In an aircraft's tail, two steering levers move above loose wiring and a motor controller. Keep them apart, and carry the controller. 200 a year.

Datum: where the lever shafts' axes meet on the centre line; y aft, z up.

- Foam well: half width 18.5 mm at y -21.5, 10.3 mm at y 10; ledge at z -5.9, roof at 12.3.
- Above: a 6 mm tube crosses at y -21, z 0. Lever hubs reach down to z -4, their tips up to 11.2. Pushrods leave forward. Ahead of the tube, a cover at z -1.3 keeps the wiring down.
- Set screws, M2, at x ±7.95, y 2.1, turned from below.
- Controller: 17 x 22 x 5.5 mm, long edges rounded 2 mm, centred at y -10, underside at z -16.6. Sockets 5.2 mm high stand on it: right, from 0.9 to 11.1 mm right of the centre line, y -15.5 to -4.5, open forward; left, from 11.15 mm left of it to 0.75 mm right of it, y -10.5 to 0.5, open aft.
- With plugs it weighs 12 g. It must hold at 20 g and come out downward by hand.

Leads can reach the levers from below and from behind, so the guard is a shallow tray with a tall rear wall. The floor is 1 mm thick and leaves 0.9 mm under the hubs. The low rim passes 0.3 mm under the cross tube, and the front stays open above it for the pushrods. The rear wall ends 0.3 mm below the roof. Two 2.4 mm holes let a key reach the set screws.

Two catches hang from the floor and hook 0.8 mm under the controller's rounded edges. Their faces slope at 45°, so a pull behind the controller's rear edge spreads first one and then the other; I estimate 5 N, to be tested. At 20 g the controller pulls with 2.4 N. Each arm is 1.4 mm thick and about 9.5 mm long, which keeps its strain near 2% as it opens. Nylon PA12 bears that.

Each catch stands 0.3 mm behind the closed end of one socket. Because the sockets face opposite ways, the two catches also stop the controller lengthwise. Printing forms tray and catches together.

The model, in FreeCAD:

```python
"""Lever guard. A tray across the well, from the cross tube to a wall behind the levers. It keeps leads below and behind it off the levers, and a key reaches each lever's set screw through its floor.
Two catches reach under the speed controller's round edges; each stands at the back of a socket, and so stops the controller lengthwise.
The origin is the aircraft's nose, with y forward and z up; a station is the distance behind it. The brief's datum lies at y -226 here."""

import math
import FreeCAD as App
import Part
from FreeCAD import Vector

SLEEVE_D = 6
HINGE = 226
SWEEP = 14.5
LEVER_U = 6.5
LEVER_T = 3.42
GRUB_D = 2
TAIL_FLOOR = -5.9
WELL_U = 12.5
PLUG_T = 5.2
PLUG_SOCKET_L = 11
SHIELD_S, SHIELD_T, SHIELD_PLAY, WELL_ROOF = (204.5, 236), 1, 0.3, 12.3  # the lever guard's stations, wall and gaps
ESC = (17, 22, 5.5)
ESC_R = 2
ESC_Z = TAIL_FLOOR - PLUG_T - ESC[2]  # its underside
CATCH_W, CATCH_T, CATCH_BARB = 5, 1.4, 0.8  # two catches under the guard hold it, and let it go at a pull of about 5 N
SUPPLY_AT, PHASE_AT = (6, 210.5), (-5.2, 226.5)  # mouths of the speed controller's sockets
SIDES = (1, -1)
COS, SIN = math.cos(math.radians(SWEEP)), math.sin(math.radians(SWEEP))


def prism(points, direction):
    """A polygon through the points, extruded."""
    return Part.Face(Part.makePolygon(points + points[:1])).extrude(direction)


def plan(points, z, height):
    """A level outline through (x, station), extruded upwards."""
    return prism([Vector(x, -station, z) for x, station in points], Vector(0, 0, height))


def both(points):
    """The right half of an outline, and its mirror image."""
    return points + [(-x, station) for x, station in reversed(points)]


def on_hinge(side, u, z):
    """A point on the hinge, u out from the middle."""
    return Vector(side * u * COS, -HINGE - u * SIN, z)


def well_plan(front, rear, u=WELL_U):
    """The tapering well, from one station to another."""
    return both([((u + (HINGE - station) * SIN) / COS, station) for station in (front, rear)])


front, rear = SHIELD_S
floor = TAIL_FLOOR + SHIELD_T
flank, tip = ESC[0] / 2, ESC[0] / 2 - CATCH_BARB
seat = ESC_Z + (2 - 2 ** 0.5) * ESC_R - CATCH_BARB  # the barb's face lies at 45 degrees against the edge
catch = [(flank - 0.5, TAIL_FLOOR), (flank, TAIL_FLOOR - 0.5), (flank, seat + flank - tip), (tip, seat), (tip, seat - 0.3), (flank, seat - 1), (flank + CATCH_T, seat - 1),
         (flank + CATCH_T, TAIL_FLOOR - 0.5), (flank + CATCH_T + 0.5, TAIL_FLOOR)]

guard = plan(well_plan(front, rear), TAIL_FLOOR, -SLEEVE_D / 2 - SHIELD_PLAY - TAIL_FLOOR)
guard = guard.cut(plan(well_plan(front + SHIELD_T, rear - SHIELD_T, WELL_U - SHIELD_T), floor, WELL_ROOF))
guard = guard.fuse(plan(well_plan(rear - SHIELD_T, rear, WELL_U - 2 * SHIELD_PLAY), floor, WELL_ROOF - SHIELD_PLAY - floor)).removeSplitter()
for side in SIDES:
    guard = guard.cut(Part.makeCylinder(GRUB_D / 2 + 0.2, SHIELD_T, on_hinge(side, LEVER_U + LEVER_T / 2, TAIL_FLOOR)))
for side, back in ((1, SUPPLY_AT[1] + PLUG_SOCKET_L), (-1, PHASE_AT[1] - PLUG_SOCKET_L)):
    points = [Vector(side * x, -back - side * SHIELD_PLAY, z) for x, z in catch]
    guard = guard.fuse(prism(points, Vector(0, -side * CATCH_W, 0)))

result = guard.removeSplitter()
Part.show(result)
```
